A 17 kg battery drops into the drone from above between two upright sheet guides. Something must stop it at the bottom and also keep the guides from spreading.

The guides' inner faces are 245 mm apart. Each has two 5.5 mm holes, 80 mm apart fore and aft, with their centres 6 mm below the battery's underside; the sheet ends 9 mm below those centres. One of these parts spans the gap at each pair of holes, so a drone has two and we need 2,000 a year. The battery's flat underside is 236 mm wide.

Take a landing at 2 g shared by both: 167 N each. The battery goes in and out many times a day, and rain and spray run down past it.

The holes lie 6 mm below the battery, so a plain 12 mm round bar on their line touches it exactly. Round stock also sheds water and has no edge to catch the battery as it comes down.

Even with all 167 N at mid-span, the moment is 167 × 245 / 4 = 10.2 N m. On 170 mm³ that is 60 MPa, which 6061-T6 carries easily.

The bar is sawn to 245 mm, so its square ends set the distance between the guides. Each end is tapped M5, 12 mm deep, and a screw through the guide pulls the sheet against it. That makes the rest a tie as well as a stop. Sawing, tapping in a jig, tumbling and anodising are all it needs; there is nothing to bend or weld.

CAD program (build123d, mm):

```python
"""Battery rest."""

from collections import namedtuple
from functools import cache
from build123d import *

X = Vector(1, 0, 0)
BOTH = (1, -1)
UPWARD = (Align.CENTER, Align.CENTER, Align.MIN)
Bore = namedtuple("Bore", "at along d depth kind pitch", defaults=("through", None))
PITCH = {3: 0.5, 4: 0.7, 5: 0.8, 6: 1, 8: 1.25, 10: 1.5, 12: 1.75}
LEAD_IN = 0.8
PACK_W = 122
SHEET_T = 2.5
REST_D = 12


def rod(at, along, d, length, mode=Mode.ADD):
    with Locations(Plane(at, z_dir=along)):
        Cylinder(d / 2, length, align=UPWARD, mode=mode)


def core_depth(hole):
    """How deep the tapping drill goes under a blind thread."""
    return hole.depth + 2.5 * (hole.pitch or PITCH[hole.d])


def drill(holes):
    for hole in holes:
        rod(hole.at, hole.along, hole.d, hole.depth, Mode.SUBTRACT)
        if hole.kind == "tap":
            rod(hole.at, hole.along, hole.d - (hole.pitch or PITCH[hole.d]), core_depth(hole), Mode.SUBTRACT)
        if hole.kind in ("socket", "countersunk"):
            with Locations(Plane(hole.at, z_dir=hole.along)):
                Cone(hole.d / 2 + LEAD_IN, hole.d / 2, LEAD_IN, align=UPWARD, mode=Mode.SUBTRACT)


GUIDE_X = PACK_W + 0.5 + SHEET_T / 2
REST_HALF = GUIDE_X - SHEET_T / 2
REST_HOLES = [Bore((s * REST_HALF, 0, 0), X * -s, 5, 12, "tap") for s in BOTH]


@cache
def make_battery_rest():
    """Carries the pack, and ties the two guides together."""
    with BuildPart() as rest:
        rod((-REST_HALF, 0, 0), X, REST_D, 2 * REST_HALF)
        drill(REST_HOLES)
    return rest.part


result = make_battery_rest()
```
